A floor scrubber's squeegee has a curved beam with a rubber blade along its hollow front face. This part clamps that blade and must let it be changed.

- The blade is 3 mm thick, 48 mm high and 800 mm across. Its exposed face has a radius of 679 mm.
- The beam's face behind it runs from 20 to 54 mm above the floor, and 376 mm to each side of the middle.
- Two M5 threads in the beam lie 21° each side of the middle, 35 mm above the floor.
- The blade hangs on pins that stand 2.2 mm into it. The clamp must never lift that far.
- When the machine is pulled back, about 50 N of floor drag pushes the blade off the beam.
- The blade's lower edge must bend freely. Always wet with detergent; 1,500 a year.

Being wet all day in plain view calls for 304 stainless, which needs no coating that a blade change could chip. A strip 2.5 mm thick is laser-cut, rolled to the blade's curve and polished, which also takes the burr off the edges.

Drag pushes the strip toward the centre of its curve, so between its screws it works as an arch and is much stiffer than a flat strip. Two screws are therefore enough, though they stand 489 mm apart. The estimated lift is 0.5 mm, against 2.2 mm of pin, and is still to be tested.

The band covers the height from 19 to 52 mm above the floor and leaves the blade's lowest 19 mm free to bend. It spans 728 mm and ends 12 mm short of the beam's ends. The two holes are 5.5 mm.

CAD program (CadQuery, mm):

```python
"""Front band."""

import math
import cadquery as cq

BAND_HALF = 364
FRONT_ARC = (448, 682)
BLADE_T = (3, 4)
BAND_Z = (19, 52)
BAND_T = 2.5
FRONT_SCREWS = (-21, 21)
SCREW_Z = 35


def sin(a):
    return math.sin(math.radians(a))


def cos(a):
    return math.cos(math.radians(a))


def arc_band(arc, inner, outer, half, z):
    """A strip along an arc (apex y, radius), from inner to outer beyond it, with radial ends at x = +-half."""
    apex, r = arc
    angle = math.degrees(math.asin(half / (r + outer)))

    def spot(out, a):
        return ((r + out) * sin(a), apex - r + (r + out) * cos(a))

    return (
        cq.Workplane("XY", origin=(0, 0, z[0]))
        .moveTo(*spot(inner, -angle))
        .threePointArc(spot(inner, 0), spot(inner, angle))
        .lineTo(*spot(outer, angle))
        .threePointArc(spot(outer, 0), spot(outer, -angle))
        .close()
        .extrude(z[1] - z[0])
    )


band = arc_band(FRONT_ARC, -BLADE_T[0] - BAND_T, -BLADE_T[0], BAND_HALF, BAND_Z)

# radial screw holes, drawn from the centre of the arc
apex, radius = FRONT_ARC
for a in FRONT_SCREWS:
    radial = cq.Plane(origin=(0, apex - radius, SCREW_Z), xDir=(0, 0, 1), normal=(sin(a), cos(a), 0))
    band = band.cut(cq.Workplane(radial).circle(5.5 / 2).extrude(radius))

result = band
```
